In a telescopic crane boom, one round-bellied section slides inside the next, and this part lies between them under the inner one's tail. Both bellies share one centre: the inner section's outside radius is 104.4 mm, and the outer section's inside radius is 110.7 mm. The inner wall is 4 mm steel with two M4 threads on its bottom line, 70 mm apart. The part travels 1.4 m at about 0.2 m/s with its section, under up to 2 kN of boom weight, with grit and little grease. It must not scratch the painted steel, and 200 are needed yearly.

The gap is 6.3 mm, so a 6 mm pad leaves 0.3 mm to slide. Acetal runs nearly dry and is softer than the paint's steel backing, so it wears instead of the boom.

The pad wraps 55 degrees to each side of the bottom line, which also centres the tail sideways, and is 110 mm long. Spread over its width of 181 mm, 2 kN makes only 0.1 MPa.

Machining such a shell from solid would waste most of the block, and a mould can't pay at 200 a year. Hot-formed sheet won't do either: acetal softens only just short of melting and then springs back, and 6 mm sheet as extruded can be thicker than the 6.3 mm gap. I turn rings from thick-walled acetal tube, 208.8 mm inside and 220.8 mm outside, saw each into three pads of 110 degrees, and then drill and countersink them.

Two countersunk M4 screws hold it. Their heads must never touch the outer section, so the countersinks open to 10.6 mm and sink the heads 0.8 mm below the sliding face. Wear eats into that depth, so the pad must be changed once 0.5 mm has worn off, while the heads still lie 0.3 mm deep.

The model, in CadQuery:

```python
"""Tail pad 3."""

import math
import cadquery as cq

SECTIONS = 6
WALL = 4
WEAR = 6
WEAR_PLAY = 0.3
U_AXIS = 140  # the centre of every section's round belly
HALF = [125 - i * (WALL + WEAR + WEAR_PLAY) for i in range(SECTIONS)]
WEAR_L = 110
WEAR_ARC = 55
WEAR_SCREWS = (-35, 35)
PAD_COUNTERSINK = 10.6  # the screws' heads lie below the sliding face


def polar(r, degrees, about=(0, 0)):
    return about[0] + r * math.cos(math.radians(degrees)), about[1] + r * math.sin(math.radians(degrees))


def at(r, a):
    return polar(r, 270 + a, (0, U_AXIS))


inside = HALF[2]
hole = 4.5
outside = inside + WEAR

pad = (
    cq.Workplane("YZ")
    .moveTo(*at(outside, -WEAR_ARC))
    .threePointArc(at(outside, 0), at(outside, WEAR_ARC))
    .lineTo(*at(inside, WEAR_ARC))
    .threePointArc(at(inside, 0), at(inside, -WEAR_ARC))
    .close()
    .extrude(WEAR_L / 2, both=True)
)

# Two holes on the bottom line, countersunk from below
below = cq.Plane(origin=(0, 0, U_AXIS - outside), xDir=(1, 0, 0), normal=(0, 0, -1))
result = (
    pad.copyWorkplane(cq.Workplane(below))
    .pushPoints([(x, 0) for x in WEAR_SCREWS])
    .cskHole(hole, PAD_COUNTERSINK, 90)
)
```
